Two linear rails on a foam cutter are screwed to thin-walled beams, and their screws need a thread to pull on. Please design what goes inside. There are two per machine, so 200 a year.

Each beam is a steel tube, 60 x 30 mm with a 2 mm wall, 1400 mm long. Take u from its middle. The rail has 22 M4 screws at 60 mm pitch, from u -630 to 630, on the tube's centre line. Their tips end 4.3 mm inside the wall's inner face. The wall has three 6 mm openings on the same line, at u 0 and ±600.

The part can only enter from the tube's open end. Inside, it must clear an end plug that reaches to u -689, a 6 mm rivet nut on the centre line at u 662, and others whose bodies come within 11.5 mm of that line. The tube is powder coated afterwards.

One long tapped bar gives all 22 screws their thread and slides in from the tube's end as a single piece. I use mild steel flat, 12 x 4 mm, sawn to length, drilled and tapped.

The screws reach 4.3 mm past the wall, so they fill the whole 4 mm: nearly six turns of M4. At 12 mm wide the strip stays 5.5 mm clear of the nut bodies beside it.

It runs from u -688 to 650, 1338 mm in all. The right end stops 9 mm before the rivet nut on the centre line. The left end goes on past the last screw as a tail, by which the strip is steered through the tube, and stops 1 mm short of the plug.

Two screws draw it up against the wall while it is plug welded through the three openings. It goes in bare, since paint would spoil the weld, and its threads are plugged when the tube is coated.

CAD program (build123d, mm):

```python
"""X rail strip."""

from build123d import *

HIGH = (Align.CENTER, Align.CENTER, Align.MAX)
BEAM_L = 1400
PLUG_DEEP = 11
RAIL_PITCH = 60
X_RAIL_L = 1300
STRIP_W = 12
STRIP_T = 4
STRIP_INSET = PLUG_DEEP + 1


def rail_holes(length):
    count = length // RAIL_PITCH + 1
    return [((k - (count - 1) / 2) * RAIL_PITCH, 0) for k in range(count)]


X_STRIP = (STRIP_INSET - BEAM_L / 2, X_RAIL_L / 2, rail_holes(X_RAIL_L))


def tapped_strip(start, end, holes):
    with BuildPart() as strip:
        with Locations(((start + end) / 2, 0)):
            Box(end - start, STRIP_W, STRIP_T, align=HIGH)
        with Locations(*holes):
            Hole(4 / 2)
    return strip.part


result = tapped_strip(*X_STRIP)
```
